Closes the rear of an 80 mm square servo motor; holds its bearing and encoder. 60,000 a year.

Datum: the body's joint face, rearward positive; X, Y from the shaft axis; "x3", "x4": evenly round it.
- Body: 67.96 mm spigot, 4.3 long, with a 68 x 1.5 O-ring; 3 mm dowel at (15, -36.2); 44.7 mm bore ending at -0.3, then 53 mm wide to the spigot's tip; corners open outside 51 mm flats.
- Bearing 32 x 9, from -4.5 to 4.5, free to slide; 245 N radial. Wave washer behind it, 1.6 high, 50 N.
- A 12 mm hub turns through the middle. The rotor's 41 mm rim ends at -7.4.
- M4 tie bolts (22, 36.5) x4, 7 mm heads, to be earthed.
- Earth post, 5 mm, ending at 5.7, M3 screw at (0, 30.5).
- Encoder face at 8.7: 20 mm pilot, peg 2 mm at (16, 0), M2.5 at (22.5, 0) x3.
- Cover: M3 at (-22, 36) x4; 2.4 mm pegs at (33, 17.4), (-37, -17.6).
- About 90 °C, splash water.

The bracket has to centre a bearing on the body's spigot, so one chucking should cut both. I die-cast it in A380, which suits 60,000 a year and carries heat, then turn the 68 mm register and the bearing seat together. The seat is 32.000 to 32.016 mm, so the outer ring slides and the washer can preload it.

The bearing sits in a 39 mm hub, which leaves 3.5 mm of wall. Round the hub the casting is cored out to a 2.7 mm floor. Six low ribs stiffen the floor and stop 0.5 mm short of the spigot's tip. Bosses under the three M2.5 holes give them 5.7 mm of depth.

The O-ring's seat is 1.15 mm deep and squeezes the 1.5 mm cord by 23%. A 13 mm hole clears the turning hub by 0.5 mm all round. The casting is painted against splash water, with fits, seal faces, bolt seats and the earth post's face masked, so that the earth path stays bare metal.

The model, in build123d:

```python
"""Rear bracket. Z runs rearward from 79.5 in front of the body's joint face, which so lies at BODY_END."""

import math
from functools import cache
from build123d import *

HALF = 40  # half of the square
FLAT = 25.5  # half width of a side between two corner channels
COVE = 4.5  # radius in a channel
LIP = 0.6  # radius at a channel's edges
TIE_AT = (22, 36.5)  # tie bolts, repeated each quarter turn
DOWEL_AT = (15, -36.2)  # clocks the bracket on the body
DOWEL_D = 3
DOWEL_SUNK = 5
DOWEL_DRILL, DOWEL_DRILLED = 2.8, 5.6
REGISTER_D, REGISTER_DEEP = 68, 4.5  # centres the bracket on the body's spigot
ORING_SEAT_D = 72
ORING_SEAT_DEEP = 1.15
LEAD_IN, ROOT = 0.4, 0.3  # chamfer that leads a fit in; radius in a turned shoulder
M4_CLEAR = 4.5
M3_CLEAR = 3.4
BODY_END = 79.5
BRACKET_END = 88.2
STOCK = 0.4  # left on faces that are machined
CAST_DRAFT, CORE_DRAFT = 1.75, 3
RIBS, RIB_W = 6, 3
REAR_BEARING = (15, 32, 9, 20.4)  # 6002
REAR_BEARING_Z = 75
WAVE_HIGH = 1.6
WAVE_Z = REAR_BEARING_Z + REAR_BEARING[2]
TIE_SEAT, TIE_SEAT_FROM = 86.5, (16.8, 31.6)  # sunk seat of a tie bolt, left unpainted to earth the bolt, and its inner corner
BRACKET_FLOOR = 85.5
REAR_HUB_D, REAR_HUB_START = 39, 74.5
REAR_HOLE = 13
HOLDER_PILOT_D, HOLDER_PILOT_H = 20, 1.5
SCREW_BOSS_D, SCREW_BOSS_START = 6, 82.5
POST_AT = (0, 30.5)
POST_END = 85.2
POST_SEAT_D = 6
HOLDER_SCREW_R = 22.5
HOLDER_PEG_AT, PEG_D, PEG_L = (16, 0), 2, 1.5
COVER_SCREW_AT = (-22, 36)  # repeated each quarter turn
COVER_PEGS, COVER_PEG_D = [(33, 17.4), (-37, -17.6)], 2.4  # unlike, so that it goes on one way only
COVER_SCREW = (3, 12, 5.5, 2, 0.7)
BOARD_SCREW = (2.5, 16, 4.5, 1.7, 0.6)
ON_BASE = (Align.CENTER, Align.CENTER, Align.MIN)
HANGING = (Align.CENTER, Align.CENTER, Align.MAX)
QUARTERS = [Rot(0, 0, 90 * k) for k in range(4)]


def slope(degrees):
    return math.tan(math.radians(degrees))


def turned(corner, degrees):
    """A corner (x, y, radius if any) turned about the axis."""
    x, y, a = corner[0], corner[1], math.radians(degrees)
    return (x * math.cos(a) - y * math.sin(a), x * math.sin(a) + y * math.cos(a), *corner[2:])


def around(corners, count=4):
    return [turned(corner, 360 * k / count) for k in range(count) for corner in corners]


def outline(corners):
    """A face through corners (x, y) or (x, y, radius)."""
    if sum(a[0] * b[1] - a[1] * b[0] for a, b in zip(corners, [*corners[1:], corners[0]])) < 0:
        corners = corners[::-1]
    with BuildSketch() as sketch:
        with BuildLine():
            FilletPolyline(*[c[:2] for c in corners], radius=[c[2] if len(c) > 2 else 0 for c in corners], close=True)
        make_face()
    return sketch.face()


def rectangle(x0, x1, y0, y1, radius=0):
    return outline([(x0, y0, radius), (x1, y0, radius), (x1, y1, radius), (x0, y1, radius)])


def drafted(face, z0, z1, angle):
    """The face raised or sunk from z0 to z1, narrowing by the draft angle."""
    way = (0, 0, math.copysign(1, z1 - z0))
    with BuildPart() as prism:
        extrude(Pos(0, 0, z0) * face, amount=abs(z1 - z0), dir=way)
        if angle:
            draft(prism.faces().filter_by(Plane.XY, reverse=True), Plane((0, 0, z0), z_dir=way), angle)
    return prism.part


def revolved(corners):
    """A round body from its half section, corners (r, z) or (r, z, radius)."""
    with BuildPart() as body:
        revolve(Plane.XZ * outline(corners), Axis.Z)
    return body.part


def blind_hole(d, depth, drill, drilled):
    """A reamed or tapped hole down from z = 0, over its deeper pilot hole with a 140 degree point."""
    return revolved([(0, 0), (d / 2, 0), (d / 2, -depth), (drill / 2, -depth), (drill / 2, -drilled), (0, -drilled - drill / 2 / slope(70))])


def cross(flare=0, inset=0):
    """The square with its four corner channels."""
    half, flat = HALF - inset, FLAT - inset
    return outline(around([(half, flat, LIP), (flat + flare, flat + flare, COVE + inset), (flat, half, LIP)]))


def register(face, way):
    """Half section of an end face with O-ring seat and register, from outside in; way points into the casting."""
    r, seat = REGISTER_D / 2, face + way * ORING_SEAT_DEEP
    return [(ORING_SEAT_D / 2, face), (ORING_SEAT_D / 2, seat, ROOT), (r + LEAD_IN, seat), (r, seat + way * LEAD_IN),
            (r, face + way * REGISTER_DEEP, ROOT), (r - 0.7, face + way * REGISTER_DEEP)]


def cored_pocket(face, floor, hub_d, hub_end):
    """The ring-shaped pocket between a casting's hub and its rim, with the ribs left standing."""
    way = math.copysign(1, floor - face)
    mouth, step, lean = face - way, face + way * (ORING_SEAT_DEEP - STOCK), slope(CORE_DRAFT)
    rim, crest = REGISTER_D / 2 - STOCK, face + way * (REGISTER_DEEP + 0.3)
    with BuildPart() as pocket:
        add(revolved([(hub_d / 2 + lean * abs(mouth - hub_end), mouth), (ORING_SEAT_D / 2 - STOCK, mouth),
                      (ORING_SEAT_D / 2 - STOCK - 0.15, step), (rim, step), (rim - lean * abs(floor - step), floor, 0.8),
                      (hub_d / 2 + lean * abs(floor - hub_end), floor, 0.8)]))
        with PolarLocations(0, RIBS):
            add(drafted(rectangle(hub_d / 2 - 1, rim + 1, -RIB_W / 2, RIB_W / 2), floor + way * 0.1, crest, CORE_DRAFT), mode=Mode.SUBTRACT)
        flanks = pocket.faces().filter_by(GeomType.PLANE).filter_by(Plane.XY, reverse=True)
        fillet([edge for edge in flanks.edges() if abs(edge.center().Z - crest) > 0.01], 0.6)
    return pocket.part


REAR_SEAT_R = REAR_BEARING[1] / 2 + 0.005
PILOT_END = BRACKET_END + HOLDER_PILOT_H
BRACKET_BORE = [(REAR_SEAT_R + LEAD_IN, REAR_HUB_START), (REAR_SEAT_R, REAR_HUB_START + LEAD_IN), (REAR_SEAT_R, WAVE_Z + WAVE_HIGH, ROOT),
                (REAR_HOLE / 2, WAVE_Z + WAVE_HIGH), (REAR_HOLE / 2, PILOT_END + 0.5)]
BRACKET_PILOT = [(HOLDER_PILOT_D / 2 - LEAD_IN, PILOT_END), (HOLDER_PILOT_D / 2, PILOT_END - LEAD_IN), (HOLDER_PILOT_D / 2, BRACKET_END, ROOT)]
HOLDER_SCREWS = around([(HOLDER_SCREW_R, 0)], 3)


@cache
def bracket_casting():
    """As cast; the die parts at the front face."""
    front, back, top = BODY_END - STOCK, BRACKET_END + STOCK, PILOT_END
    pilot, mouth, hole = HOLDER_PILOT_D / 2 + STOCK, REAR_SEAT_R - 0.3, REAR_HOLE / 2 - STOCK
    with BuildPart() as casting:
        add(drafted(cross(), front, back, CAST_DRAFT))
        add(revolved([(0, REAR_HUB_START), (REAR_HUB_D / 2, REAR_HUB_START), (REAR_HUB_D / 2 + slope(CORE_DRAFT) * (BODY_END - REAR_HUB_START), BODY_END), (0, BODY_END)]))
        add(revolved([(0, back), (pilot + 0.15, back), (pilot, top), (0, top)]))
        add(cored_pocket(BODY_END, BRACKET_FLOOR, REAR_HUB_D, REAR_HUB_START), mode=Mode.SUBTRACT)
        for x, y in HOLDER_SCREWS:
            add(drafted(rectangle(x - SCREW_BOSS_D / 2, x + SCREW_BOSS_D / 2, y - SCREW_BOSS_D / 2, y + SCREW_BOSS_D / 2, 2.9), BRACKET_FLOOR + 1, SCREW_BOSS_START, CORE_DRAFT))
        with Locations((*POST_AT, POST_END - STOCK)):
            Cone(POST_SEAT_D / 2 - 0.4, POST_SEAT_D / 2 - 0.2, 2, align=ON_BASE)
        add(revolved([(0, REAR_HUB_START), (mouth, REAR_HUB_START), (mouth - 0.55, WAVE_Z + WAVE_HIGH - STOCK, 0.8),
                      (hole, WAVE_Z + WAVE_HIGH - STOCK), (hole - 0.35, top), (0, top)]), mode=Mode.SUBTRACT)
        with Locations(*QUARTERS):
            add(drafted(rectangle(TIE_SEAT_FROM[0], FLAT + 4, TIE_SEAT_FROM[1], HALF + 5, 3), back, TIE_SEAT, 5), mode=Mode.SUBTRACT)
        for at, d in [(HOLDER_PEG_AT, PEG_D), *[(peg, COVER_PEG_D) for peg in COVER_PEGS]]:
            with Locations((*at, back)):
                Cone(d / 2 + 0.05, d / 2 + 0.3, PEG_L + STOCK + 0.2, align=HANGING, mode=Mode.SUBTRACT)
    return casting.part


@cache
def make_rear_bracket():
    far, front = 1.5 * HALF, register(BODY_END, 1)
    with BuildPart() as bracket:
        add(bracket_casting())
        add(revolved([(far, BODY_END), *front, (front[-1][0], BODY_END - 1), (far, BODY_END - 1)]), mode=Mode.SUBTRACT)
        add(revolved([(0, REAR_HUB_START), *BRACKET_BORE, (0, BRACKET_BORE[-1][1])]), mode=Mode.SUBTRACT)
        add(revolved([*BRACKET_PILOT, (far, BRACKET_END), (far, PILOT_END)]), mode=Mode.SUBTRACT)
        with Locations((*POST_AT, POST_END)):
            Cylinder(POST_SEAT_D / 2, 2, align=HANGING, mode=Mode.SUBTRACT)  # bare face for the earth post
            Hole(M3_CLEAR / 2)
        with Locations(Plane.XY.offset(BRACKET_END)):
            with Locations(*around([TIE_AT])):
                Hole(M4_CLEAR / 2)
            with Locations(*around([COVER_SCREW_AT])):
                Hole(COVER_SCREW[0] / 2)
            with Locations(*HOLDER_SCREWS):
                Hole(BOARD_SCREW[0] / 2)
        with Locations(Pos(*DOWEL_AT, BODY_END) * Rot(180, 0, 0)):
            add(blind_hole(DOWEL_D, DOWEL_SUNK, DOWEL_DRILL, DOWEL_DRILLED), mode=Mode.SUBTRACT)
    return bracket.part


result = make_rear_bracket()
```
